Cylinder and jaw guide of a robot's air gripper. Heights run from the mounting face, radii from the axis; sizes in mm.
- Flange: 34 spigot, 2 high; three M4 bolts on a 44 circle, from front or behind; 3 dowel on that circle, 30° from a bolt.
- Rear cover: 33.92 across, 3.8 thick, 31×1.5 seal; a DIN 472 34×1.5 ring holds it at height 4.1.
- Piston: 31.92; its 28×2 seal runs from 13 to 19.2; its stroke ends against a wall at 22.9.
- Rod: 9.96, 9.5×1.5 seal. Its three-armed wedge, 23.6 across with 7.6 arms, works between 30.2 and 39.8.
- Three jaws at 120°: feet 14×5.94 on a floor at 31.5, necks 7.98. Each carries 115 N at height 75.
- Front plate: 27.6×1.9, flush at 42, three M2.5 screws at radius 10.5.
- Two M5 ports, 0.7 MPa; round 4 mm switches.
- 3,000 yearly.

The switches need undercut grooves along the whole body. An extruded 6061-T6 profile brings them ready made, 4.3 mm wide with a 3.5 mm mouth. Each sawn length is then turned, milled, drilled and hard anodised, which gives piston, rod and jaws a hard surface without liners.

The 52 mm outside leaves room for bolt heads on the 44 mm circle. Between the 32 mm bore and the 4.5 mm bolt holes, 3.75 mm of wall remains. The end wall is 7 mm thick: the rod seal lies at its rear, and a land of 4 mm ahead of it guides the rod.

T-slots of 14.2 × 6 mm with an 8.04 mm neck leave each jaw 0.06 mm of play in height and at the neck before coating. Their inner ends are deepened for the wedge's arms.

Cones of 20° lead the piston and cover seals into their seats. The air drillings, 1.5 mm across, open into a wider gallery and into the bore's end corner, where no seal touches them.

The part in CadQuery (millimetres):

```python
"""Body."""

from math import cos, radians, sin, tan
import cadquery as cq

M2_5, M4, M5 = (2.5, 0.45, 2.05), (4, 0.7, 3.3), (5, 0.8, 4.2)
DRILL_POINT, MOUTH = 140, 1.1  # carbide drills; a tapped hole is countersunk to 1.1 x its thread
TAP_LEAD, TAP_ROOM = 2, 1.5  # pitches: a bottoming tap runs past the full thread, and the drill past the tap
EDGE, FINE_EDGE = 0.3, 0.2  # broken edges and lead-ins; the finer one stands beside narrow lands
BODY_D, BODY_H = 52, 42
NOSE_D, NOSE_H = 47, 2  # the chamfer round the front face
REAR_EDGE = 0.5
LINE_Z, LINE_W, LINE_DEEP = 30, 0.5, 0.2  # fine line behind the jaws
JAWS = 3
JAW_ANGLES = [k * 360 / JAWS for k in range(JAWS)]
BOLT_ANGLES = [a + 180 / JAWS for a in JAW_ANGLES]
SWITCH_D, SWITCH_R, SWITCH_MOUTH, SWITCH_SPREAD = 4.3, 22.3, 3.5, 20
SWITCH_ANGLES = [a + side * SWITCH_SPREAD for a in BOLT_ANGLES[:2] for side in (-1, 1)]
BOLT_R, BOLT_D = 22, 4.5
BOLT_SEAT_W, BOLT_SEAT_DEEP = 8, 9
MOUNT_THREAD = 8  # tapped holes behind the jaws
PIN_D, PIN_DEEP, PIN_ANGLE = 3.02, 3, 270  # for a 3 mm dowel
PIN_DRILL_D, PIN_DRILL = 2.8, 3.6
RECESS_D = 34.04
RECESS_LEAD = (0.35, 0.6)
RING_Z, RING_GROOVE_D, RING_GROOVE_W = 2.6, 35.7, 1.6  # edge and groove to DIN 472 for a 34 mm bore
SEAT_Z, SEAT_LEAD = RING_Z + RING_GROOVE_W, (0.4, 1.1)  # 20 degrees: leads the cover seal out of the ring's groove into its seat
SHOULDER_Z = 8  # leaves the rear cover 0.1 of end play, so that its ring always seats
GALLERY_D, GALLERY_END = 32.9, 9.5  # takes the opening port's airway; the piston seal, 32.6 across, passes it free
BORE_D, BORE_Z, BORE_END = 32, 10.75, 22.9  # a 20 degree cone leads from the gallery into the bore
POCKET_D, POCKET_Z, POCKET_ARM = 16, 29.9, 11  # room for the wedge, its arms and their store of grease
ROD_GROOVE = (12.5, 1.85)
ROD_HOLE_D, ROD_SEAL_WALL = 10, 0.8
ROD_SEAL_Z = BORE_END + ROD_SEAL_WALL + ROD_GROOVE[1] / 2
OPEN_PORT, CLOSE_PORT = (320, 8.5), (280, 24.5)
SPOT_D, SPOT_R, SPOT_BLEND = 10, 25, 0.4
PORT_THREAD = 4
AIRWAY_D, AIRWAY_FROM, AIRWAY_L = 1.5, 3.9, 7.5  # measured from where it crosses the port's axis
AIRWAYS = [(*OPEN_PORT, 0), (*CLOSE_PORT, 90 - DRILL_POINT / 2)]
SLOT_Z, SLOT_H = 31.5, 6
SLOT_NECK, SLOT_FOOT = 8.04, 14.2
SLOT_END, SLOT_END_R = 7.5, 6.35  # where the T-slot cutter turns
LIP_EDGE = 0.5  # clears the fillet at the root of the jaw's neck
PLATE_SEAT_D = 28
PLATE_T = 1.9
PLATE_Z = BODY_H - PLATE_T
SCREW_R = 10.5
SCREW_THREAD = 4.5


def point_length(d):
    """Length of a drill's point."""
    return d / 2 / tan(radians(DRILL_POINT / 2))


def tap_depths(thread, full):
    """How deep tap and drill go for a full thread of that length."""
    return [round(full + pitches * thread[1], 2) for pitches in (TAP_LEAD, TAP_LEAD + TAP_ROOM)]


def turned(*points):
    """A closed outline of (radius, height) points, revolved about Z."""
    return cq.Workplane("XZ").polyline(points).close().revolve(360, (0, 0, 0), (0, 1, 0))


def at_angle(tool, angle):
    """A tool swung round the body's axis."""
    return tool.rotate((0, 0, 0), (0, 0, 1), angle)


def tapped_hole(thread, full):
    """The room of a blind tapped hole with a countersunk mouth, from z = 0 downward."""
    depth, drilled = tap_depths(thread, full)
    major, core = thread[0] / 2, thread[2] / 2
    mouth = major * MOUTH
    return turned((0, 0), (0, -drilled - point_length(2 * core)), (core, -drilled), (core, -depth),
                  (major, -depth), (major, major - mouth), (mouth, 0))


def port_plane(angle, z):
    """The floor of a port's spot face, looking outward."""
    c, s = cos(radians(angle)), sin(radians(angle))
    return cq.Plane(origin=(SPOT_R * c, SPOT_R * s, z), xDir=(-s, c, 0), normal=(c, s, 0))


def airway_plane(angle, z, lean):
    """Square to an airway where it crosses its port's axis, looking outward."""
    port = port_plane(angle, z)
    return cq.Plane(origin=port.origin - port.zDir * AIRWAY_FROM, xDir=port.xDir,
                    normal=port.zDir + cq.Vector(0, 0, tan(radians(lean))))


def spot_face():
    """The room over a port, with a blend round its floor, from z = 0 upward."""
    return cq.Workplane("XY").circle(SPOT_D / 2).extrude(SPOT_D).faces("<Z").edges().fillet(SPOT_BLEND)


def dowel_hole():
    """The room of the reamed dowel hole, from z = 0 downward."""
    pin, drill = PIN_D / 2, PIN_DRILL_D / 2
    return turned((0, 0), (pin + EDGE, 0), (pin, -EDGE), (pin, -PIN_DEEP), (drill, -PIN_DEEP),
                  (drill, -PIN_DRILL), (0, -PIN_DRILL - point_length(PIN_DRILL_D)))


outer, recess, bore, rod = BODY_D / 2, RECESS_D / 2, BORE_D / 2, ROD_HOLE_D / 2

# The extruded profile: a round with four switch grooves
body = cq.Workplane("XY").circle(outer).extrude(BODY_H)
switch_groove = (
    cq.Workplane("XY").center(SWITCH_R, 0).circle(SWITCH_D / 2).extrude(BODY_H)
    .union(cq.Workplane("XY").center(SWITCH_R + BODY_D / 8, 0).rect(BODY_D / 4, SWITCH_MOUTH).extrude(BODY_H))
)
for angle in SWITCH_ANGLES:
    body = body.cut(at_angle(switch_groove, angle))

# Front chamfer, rear edge and the fine line
body = body.cut(turned((NOSE_D / 2, BODY_H), (outer, BODY_H - NOSE_H), (outer + 1, BODY_H)))
body = body.cut(turned((outer - REAR_EDGE, 0), (outer + 1, 0), (outer, REAR_EDGE)))
body = body.cut(
    cq.Workplane("XY", origin=(0, 0, LINE_Z)).circle(outer + 1).circle(outer - LINE_DEEP).extrude(LINE_W)
)

# Recess, cover seat, gallery, bore, rod guide, wedge pocket and plate seat
body = body.cut(turned(
    (0, 0), (recess + RECESS_LEAD[0], 0), (recess, RECESS_LEAD[1]), (recess, SEAT_Z),
    (recess + SEAT_LEAD[0], SEAT_Z), (recess, SEAT_Z + SEAT_LEAD[1]), (recess, SHOULDER_Z),
    (GALLERY_D / 2, SHOULDER_Z), (GALLERY_D / 2, GALLERY_END), (bore, BORE_Z), (bore, BORE_END),
    (rod + FINE_EDGE, BORE_END), (rod, BORE_END + FINE_EDGE), (rod, POCKET_Z - EDGE), (rod + EDGE, POCKET_Z),
    (POCKET_D / 2, POCKET_Z), (POCKET_D / 2, PLATE_Z - EDGE), (POCKET_D / 2 + EDGE, PLATE_Z),
    (PLATE_SEAT_D / 2, PLATE_Z), (PLATE_SEAT_D / 2, BODY_H), (0, BODY_H)))

# Grooves for the retaining ring and the rod seal
body = body.cut(cq.Workplane("XY", origin=(0, 0, RING_Z)).circle(RING_GROOVE_D / 2).extrude(RING_GROOVE_W))
body = body.cut(cq.Workplane("XY", origin=(0, 0, ROD_SEAL_Z)).cylinder(ROD_GROOVE[1], ROD_GROOVE[0] / 2))

# T-slots, deepened at their inner ends for the wedge's arms
neck, lip_z = SLOT_NECK / 2, SLOT_Z + SLOT_H
slot_neck = (
    cq.Workplane("YZ")
    .polyline([(-neck - LIP_EDGE, lip_z), (neck + LIP_EDGE, lip_z), (neck, lip_z + LIP_EDGE),
               (neck, lip_z + BODY_H), (-neck, lip_z + BODY_H), (-neck, lip_z + LIP_EDGE)])
    .close()
    .extrude(BODY_D)
)
slot_foot = (
    cq.Workplane("XY")
    .box(BODY_D, SLOT_FOOT, SLOT_H, centered=(False, True, False))
    .edges("|Z").fillet(SLOT_END_R)
    .translate((SLOT_END - SLOT_END_R, 0, SLOT_Z))
)
wedge_arm = (
    cq.Workplane("XY", origin=(POCKET_ARM / 2, 0, POCKET_Z))
    .slot2D(POCKET_ARM + SLOT_NECK, SLOT_NECK)
    .extrude(SLOT_Z - POCKET_Z)
)
for angle in JAW_ANGLES:
    for tool in (slot_neck, slot_foot, wedge_arm):
        body = body.cut(at_angle(tool, angle))

# Bolt holes with seats that open to the side
seat_z = BODY_H - BOLT_SEAT_DEEP
bolt_seat = (
    cq.Workplane("XY", origin=(BOLT_R + BOLT_SEAT_W / 2, 0, seat_z))
    .slot2D(2 * BOLT_SEAT_W, BOLT_SEAT_W)
    .extrude(BOLT_SEAT_DEEP)
)
bolt_hole = turned(
    (0, 0), (BOLT_D / 2 + EDGE, 0), (BOLT_D / 2, EDGE), (BOLT_D / 2, seat_z - FINE_EDGE),
    (BOLT_D / 2 + FINE_EDGE, seat_z), (0, seat_z)).translate((BOLT_R, 0, 0))
for angle in BOLT_ANGLES:
    body = body.cut(at_angle(bolt_seat, angle)).cut(at_angle(bolt_hole, angle))

# Tapped holes and the dowel hole of the mounting face
mount_hole = tapped_hole(M4, MOUNT_THREAD).rotate((0, 0, 0), (1, 0, 0), 180).translate((BOLT_R, 0, 0))
for angle in JAW_ANGLES:
    body = body.cut(at_angle(mount_hole, angle))
pin_hole = dowel_hole().rotate((0, 0, 0), (1, 0, 0), 180).translate((BOLT_R, 0, 0))
body = body.cut(at_angle(pin_hole, PIN_ANGLE))

# Tapped holes for the front plate
screw_hole = tapped_hole(M2_5, SCREW_THREAD).translate((SCREW_R, 0, PLATE_Z))
for angle in BOLT_ANGLES:
    body = body.cut(at_angle(screw_hole, angle))

# Air ports
for port in (OPEN_PORT, CLOSE_PORT):
    place = cq.Location(port_plane(*port))
    body = body.cut(cq.Workplane(obj=spot_face().val().moved(place)))
    body = body.cut(cq.Workplane(obj=tapped_hole(M5, PORT_THREAD).val().moved(place)))
for airway in AIRWAYS:
    body = body.cut(cq.Workplane(airway_plane(*airway)).circle(AIRWAY_D / 2).extrude(-AIRWAY_L))

result = body
```
